On top of each shoulder of a clean-room robot arm, a round recess 73 mm across holds a shaft's flange and its screws. It needs a removable cover that keeps dirt out and can be wiped with alcohol. Measured from the flat face round the recess, the flange lies 0.5 below, and the arm's upper link sweeps past 6 above. The face is free out to radius 82. There is no load beyond a wiping hand. The yearly need is 48.

Only the 6 mm under the sweeping link is tight here. A flat disc of 1.5 mm aluminium 5052 with M3 button heads, 1.65 high, stands up 3.15 and leaves 2.85 free. A domed or rimmed cover would use up that room for nothing.

The disc is 90 across, so it laps the recess by 8.5 all round. Four screws on an 82 circle sit in the middle of that lap. With them out, the flange's screws are in reach.

Laser cutting gives the outline and holes in one go with no tool to pay for. The disc is then deburred and painted.

The part in FreeCAD (millimetres):

```python
"""Shoulder cover."""

import math

import FreeCAD as App
import Part
from FreeCAD import Vector

CLEARANCE = {3: 3.4, 4: 4.5, 5: 5.5, 6: 6.6, 8: 9}


def polar(radius, angle):
    return radius * math.cos(math.radians(angle)), radius * math.sin(math.radians(angle))


def bolt_circle(diameter, count, z, start=0):
    return [Vector(*polar(diameter / 2, start + 360 * k / count), z) for k in range(count)]


SHOULDER_COVER_D = 90
SHOULDER_COVER_T = 1.5


def make_shoulder_cover():
    cover = Part.makeCylinder(SHOULDER_COVER_D / 2, SHOULDER_COVER_T)
    holes = [
        Part.makeCylinder(CLEARANCE[3] / 2, SHOULDER_COVER_T + 1, point)
        for point in bolt_circle(82, 4, -0.5, 25)
    ]
    return cover.cut(holes)


result = make_shoulder_cover()
Part.show(result)
```
